- Closes one flank of a drone's body between two arms. Datum: aircraft centre, z = 0 on the equipment tray's top, y outward.
- The tray has 3.4 mm holes at x = ±70, y = 115.5, reached from below.
- The canopy's edge lies above at z = 151. Two 5 mm pegs at the same x and y reach 6 mm down from it.
- The outside continues the canopy's line: y about 103 at x = 0, 128 at x = ±93, ending at x = ±100, y = 135, short of the arms.
- Warm air leaves underneath, so keep at least 25 mm open above the tray.
- Carries only rotor wash and handling; outdoors, in rain.
- It comes off for battery changes, after the canopy, which six screws hold from above. The opposite flank is the same, turned half round.
- 120 a year.

The cover carries almost nothing but has a curved, waisted outline, feet and sockets. At 120 a year that suits sintered PA12, filled and painted, with no mould. The wall is 1.6 mm at its two ends, beyond x = ±93, and 1.4 to 1.5 mm between them.

Two 9 mm feet stand on the tray and hold the wall's lower edge 30 mm above it, which leaves the air its way out. Each foot has a 4 mm hole, 7 mm deep, for a heat-set M3 insert, so the screws come from below and can be undone often. A 2.4 mm rib runs up the wall from each foot and stiffens it.

At the top, two lugs with 5.6 mm sockets take the canopy's 5 mm pegs. The canopy thus holds the upper edge without screws, and 0.3 mm of play all round lets it drop on. The pegs stand 5.6 mm deep in the sockets and the feet stand on the tray, so the canopy must be lifted off before the cover can come away. The top edge stops 0.4 mm below the canopy for an even seam. Nothing on the piece is handed, so one shape serves both flanks.

The part in OpenSCAD (millimetres):

```openscad
// Side cover. The right cover; the left one is the same piece turned round. Here z = 0 lies 313.9 below the tray's top.

$fn = 96;
eps = 0.01;

SHEET = 1.9;
SKIN = 1.6;
SKIRT_Z = 344;
SHOULDER_T = 25;
WAIST_Y = 101;
COVER_R = 166;  // the side covers end here on each shoulder
SEAM_Z = 465;
SEAM = 0.4;
COVER_FEET = [[-70, 115.5], [70, 115.5]];
COVER_PEG = [5, 6];  // diameter and reach of the canopy's pegs that hold the covers' upper edges
COVER_LUG_H = 8;
TRAY_Z = 312;

// The point r along a ray at this angle and t to its left.
function polar(r, angle, t = 0) =
    [r * cos(angle) - t * sin(angle), r * sin(angle) + t * cos(angle)];

function unit(v) = v / norm(v);
function reversed(list) = [for (i = [len(list) - 1 : -1 : 0]) list[i]];
function mirrored(list) = [for (p = reversed(list)) [-p.x, p.y]];

// The arc of radius r that rounds corner p on the way from a to b.
function rounded(a, p, b, r, steps = 24) =
    let (
        u = unit(a - p),
        v = unit(b - p),
        inward = unit(u + v),
        across = unit(u - v),
        half = acos(u * v) / 2,
        centre = p + inward * r / sin(half),
        sweep = 90 - half
    )
    [for (i = [0 : steps])
        let (angle = sweep * (1 - 2 * i / steps))
        centre + r * (across * sin(angle) - inward * cos(angle))];

// One side of the body, from shoulder to shoulder over the waist between them.
function side(wall) =
    let (
        t = SHOULDER_T - wall,
        end = polar(COVER_R, 45, t),
        root = polar(COVER_R - 10, 45, t),
        waist = [0, WAIST_Y - wall],
        shoulder = concat([end], rounded(end, root, waist, 12 + wall))
    )
    concat(
        shoulder,
        rounded(root, waist, [-root.x, root.y], 60 + wall),
        mirrored(shoulder)
    );

module skin() {
    translate([0, 0, SKIRT_Z])
        linear_extrude(SEAM_Z - SEAM - SKIRT_Z)
            polygon(concat(side(0), reversed(side(SKIN))));
}

difference() {
    union() {
        skin();
        for (p = COVER_FEET) {
            // feet that stand on the tray, each with a rib up the wall
            translate([p.x, p.y, TRAY_Z + SHEET])
                cylinder(r = 4.5, h = SKIRT_Z - TRAY_Z + 12);
            translate([p.x - 1.2, p.y + 3 - 2.2, SKIRT_Z])
                cube([2.4, 4.4, SEAM_Z - SEAM - COVER_LUG_H + 1 - SKIRT_Z]);
            // lug for the canopy's peg
            translate([p.x, p.y, SEAM_Z - SEAM - COVER_LUG_H])
                cylinder(r = 4.5, h = COVER_LUG_H);
        }
    }
    for (p = COVER_FEET) {
        // for a heat-set insert M3
        translate([p.x, p.y, TRAY_Z + SHEET - eps])
            cylinder(r = 2, h = 7 + eps);
        translate([p.x, p.y, SEAM_Z - SEAM - COVER_PEG[1] - 0.5])
            cylinder(r = COVER_PEG[0] / 2 + 0.3, h = COVER_PEG[1] + 0.5 + eps);
    }
}
```
